We need 20 a year of the housing that stands a servo motor on the bearing head of an upright ball screw and encloses their coupling. From the head's top face on the screw axis: the bearing lies 4 mm down in a 28 mm bore and must be held there against 4.3 kN, a lock nut 20 mm over corners rises to 4 mm, the 10 mm journal ends at 34 mm, the 30 mm coupling fills 16 to 60 mm, and its two clamp screws, 10.5 mm beside the axis at 23 and 53 mm, with heads that swing 16.1 mm from the axis, are turned from behind over a plate that stands 50 mm back and 15 mm high. The head has four M5 threads on a 70 mm circle, in line with the plate and square to it; the motor is 60 mm square with a 50 mm pilot, four M5 screws on a 70 mm circle at its corners, a 30 mm shaft that must enter the coupling by at least 14 mm, and 3.8 N m peak torque.

Motor and screw must share one axis, so the part is turned from 6061-T6 in two chuckings, and its top flange is then milled square. A spigot of 27.96 mm, 5 mm long, centres it in the head and holds the bearing's outer ring down. At 4 mm it would be only as long as the ring lies deep, so the foot would seat on the head without nipping the ring, and as bearings run under their nominal width, never over, the ring could be left loose by a tenth of a millimetre or more. The bearing is a pair, and each of the two may be 0.25 mm narrow, so the ring can lie 4.5 mm down and call for 4.55 mm of spigot; the rest allows for the depth of the head's bore. At assembly the spigot's end is faced to the ring's measured depth plus 0.02 to 0.05 mm and its edge broken again, so that the screws clamp the ring first. Four M5 screws share the 4.3 kN, about 1.1 kN each.

At 72 mm high, the motor's shaft ends at 42 mm: 8 mm above the journal and 18 mm inside the coupling. The bore is 24 mm past the lock nut and 36 mm round the coupling, 3 mm clear of its body and 1.9 mm clear of its clamp screws' heads.

The foot's screws sit 35 mm from the axis and the square flange's flats at 30 mm, so a key reaches them straight down past the flange. A slot 16 x 42 mm in the rear wall starts at 15 mm, level with the plate's top edge, and gives access to both clamp screws.

CAD program (build123d, mm):

```python
"""Lift lantern."""

import math
from types import SimpleNamespace as Sizes
from build123d import *

LANTERN_H, LANTERN_FOOT, LANTERN_TOP, SPIGOT_H = 72, 10, 14, 4
LANTERN_SPIGOT = 5  # with stock; faced at assembly to the bearing's measured depth plus 0.02 to 0.05, to nip its outer ring
COUPLING_Z = 16
COUPLING_L = 44
SERVOS = {  # standard servo flanges
    100: Sizes(square=40, pilot=30, circle=46, m=4, shaft=(8, 25), length=105, plug=(16, 10)),
    200: Sizes(square=60, pilot=50, circle=70, m=5, shaft=(14, 30), length=105, plug=(30, 22)),
    400: Sizes(square=60, pilot=50, circle=70, m=5, shaft=(14, 30), length=140, plug=(30, 22)),
    750: Sizes(square=80, pilot=70, circle=90, m=6, shaft=(19, 35), length=155, plug=(30, 16)),
}
LIFT = Sizes(  # the hood's slide
    plate=(300, 425), guide=15, rail_x=38, rail_l=320, screw_d=16, lead=5, screw_y=-50, journal=10,
    nut=(28, 32), flange=(48, 40, 38), nut_m=5, saddle=(116, 46, 120), saddle_z=175, block_zs=(29, 91), head_z=370,
    bearing=(12, 28, 16), end_w=120, buffer_x=42, switch_x=0, servo=400, lantern=(84, 58, 70), coupling=(30, 10.5), dog_xs=(-130, 130))
PITCH = {3: 0.5, 4: 0.7, 5: 0.8, 6: 1, 8: 1.25, 10: 1.5, 12: 1.75, 20: 2.5}
CLEARANCE = {3: 3.4, 4: 4.5, 5: 5.5, 6: 6.6, 8: 9, 10: 11, 12: 13.5}
LEAD_IN = 0.5
CUT = Mode.SUBTRACT
UNDER = (Align.CENTER, Align.CENTER, Align.MAX)


def polar(radius, angle):
    return radius * math.cos(math.radians(angle)), radius * math.sin(math.radians(angle))


def ring(d, count=4, start=45, centre=(0, 0)):
    return [(centre[0] + x, centre[1] + y) for x, y in (polar(d / 2, start + 360 * k / count) for k in range(count))]


def top(z, points=((0, 0),)):
    """Spots on a face; each spot's z axis points out of the face."""
    return [Pos(x, y, z) for x, y in points]


def recesses(spots, d, depth):
    with Locations(*spots):
        Cylinder(d / 2, depth, align=UNDER, mode=CUT)


HOLES = []  # the hole table of the piece that is being built, for its programs


def listed(spots, kind, d, depth, **more):
    HOLES.extend(Sizes(spot=spot, kind=kind, d=d, depth=depth, **more) for spot in spots)
    recesses(spots, d, depth)


def drilled(spots, d, depth, blind=False):
    listed(spots, "drilled", d, depth, blind=blind)


def tapped(spots, m, depth, blind=False, pitch=None):
    pitch = pitch or PITCH[m]
    listed(spots, "tapped", m, depth, blind=blind, pitch=pitch)
    if blind:
        recesses(spots, round(m - pitch + 0.01, 1), depth + 3 * pitch)


def half_section(points):
    with BuildSketch(Plane.XZ) as section:
        with BuildLine():
            Polyline(*points, close=True)
        make_face()
    return section.sketch


def lantern_outline(s):
    """Radius and height, from the spigot's end up the outside."""
    flange, waist, spigot, c = s.lantern[0] / 2, s.lantern[1] / 2, s.bearing[1] / 2 - 0.02, LEAD_IN
    neck = LANTERN_H - LANTERN_TOP
    return [(spigot - c, -LANTERN_SPIGOT), (spigot, c - LANTERN_SPIGOT), (spigot, 0), (flange, 0), (flange, LANTERN_FOOT), (waist, LANTERN_FOOT), (waist, neck), (flange, neck), (flange, LANTERN_H)]


def lantern_bore(s):
    """From the motor's pilot down the inside."""
    pilot, room, way, c = SERVOS[s.servo].pilot / 2, s.coupling[0] / 2 + 3, s.bearing[1] / 2 - 2, LEAD_IN
    return [(pilot + c, LANTERN_H), (pilot, LANTERN_H - c), (pilot, LANTERN_H - SPIGOT_H), (room, LANTERN_H - SPIGOT_H), (room, LANTERN_FOOT), (way, LANTERN_FOOT), (way, -LANTERN_SPIGOT)]


LANTERN_WINDOW = (16, 42)  # for the key that tightens the coupling


def lantern_window(s):
    """The middle of its floor."""
    return s.coupling[1], s.coupling[0] / 5, COUPLING_Z + COUPLING_L / 2 - 2


s = LIFT

servo = SERVOS[s.servo]
with BuildPart() as lantern:
    revolve(half_section(lantern_outline(s) + lantern_bore(s)), Axis.Z)
    with BuildSketch(Plane.XY.offset(LANTERN_H)):
        Circle(s.lantern[0])
        Rectangle(servo.square, servo.square, mode=CUT)
    extrude(amount=-LANTERN_TOP, mode=CUT)
    tapped(top(LANTERN_H, ring(servo.circle)), servo.m, LANTERN_TOP)
    drilled(top(LANTERN_FOOT, ring(s.lantern[2], start=0)), CLEARANCE[5], LANTERN_FOOT)
    with BuildSketch(Plane(lantern_window(s), x_dir=(0, 0, 1), z_dir=(0, 1, 0))):
        SlotOverall(*LANTERN_WINDOW[::-1])
    extrude(amount=s.lantern[1] / 2, mode=CUT)

result = lantern.part
```
